- Left side wall of a small toy turret's base. It stands on the table, carries the deck and holds the power switch.
- Datum: y from the wall's mid-length, z from the table.
- Deck: underside at z 25, 2.5 thick. It has slots 3.8 x 2.7 at 4.4 either side of y = ±48.5, and a screw coming down at each ±48.5.
- End panels: inner faces at y = ±72.5, 2.5 thick. Slots 3.8 high at z 12.5 ± 4.4, and a screw at z 12.5.
- All screws are 2.3 x 7 tapping screws that reach 4.5 past their panel.
- Rocker switch, centred at y 0, z 12.5: opening 13.7 along y by 8.7, barbs that catch behind a 2.5 panel, bezel 15 x 10.5.
- Load: up to 13 N downward, from a child's push and the toy's weight.
- Dry indoor use; assembled by a child.
- 10,000 a year.

The switch's barbs settle the thickness: 2.5 mm. Plywood of that gauge carries 13 N on edge easily, and a laser cuts the outline, slits and switch opening in one pass without a tool.

The body is 145 x 25 and fills the space between the end panels and under the deck. At each of the four joints two tabs, 3.6 long, stand either side of the screw. They enter the 3.8 slots with 0.2 play and locate the wall, so the screw only has to pull.

Each screw runs into a slit 1.5 wide and 5 deep. The 2.3 thread bites 0.4 into each side, and the slit is 0.5 deeper than the screw reaches, so its tip doesn't split the wood.

The 13.7 x 8.7 opening sits at the centre, which leaves 8.1 mm of wood above and below it. The lower edge is plain and stands on the table.

CAD program (build123d, mm):

```python
"""Switch side, drawn flat about its middle: x here is the brief's y, and y here is height, with 0 at the brief's z 12.5."""

from build123d import *

PLY = 2.5
SLIT_W, SLIT_DEEP = 1.5, 5
BASE_L = 150
BASE_WALL_H = 25
DECK_TOP = BASE_WALL_H + PLY
DECK_JOINT_Y = 48.5
BASE_TAB, BASE_TAB_OFF = 3.6, 4.4
ROCKER_CUT = (13.7, 8.7)


def both(x, y):
    """A place and its mirror images in both axes."""
    return sorted({(sx * x, sy * y) for sx in (-1, 1) for sy in (-1, 1)})


def tabs(places, length, turn=0):
    with Locations(*places):
        Rectangle(length, PLY, rotation=turn)


def slits(places, turn=0):
    """The pilot of a screw that enters a panel's edge."""
    with Locations(*places):
        Rectangle(SLIT_W, 2 * SLIT_DEEP, rotation=turn, mode=Mode.SUBTRACT)


def pair(places, off, along):
    """The two tabs beside each screw."""
    return [(x + s * off * (along == "x"), y + s * off * (along == "y")) for x, y in places for s in (-1, 1)]


def base_side_sketch():
    half = BASE_L / 2 - PLY
    with BuildSketch() as side:
        Rectangle(2 * half, BASE_WALL_H)
        tabs(pair(both(half + PLY / 2, 0), BASE_TAB_OFF, "y"), BASE_TAB, 90)
        tabs(pair([(s * DECK_JOINT_Y, DECK_TOP / 2) for s in (-1, 1)], BASE_TAB_OFF, "x"), BASE_TAB)
        slits(both(half, 0), 90)
        slits([(s * DECK_JOINT_Y, BASE_WALL_H / 2) for s in (-1, 1)])
    return side.sketch


with BuildPart() as side:
    extrude(base_side_sketch(), amount=PLY / 2, both=True)
    Box(*ROCKER_CUT, PLY, mode=Mode.SUBTRACT)

result = side.part
```
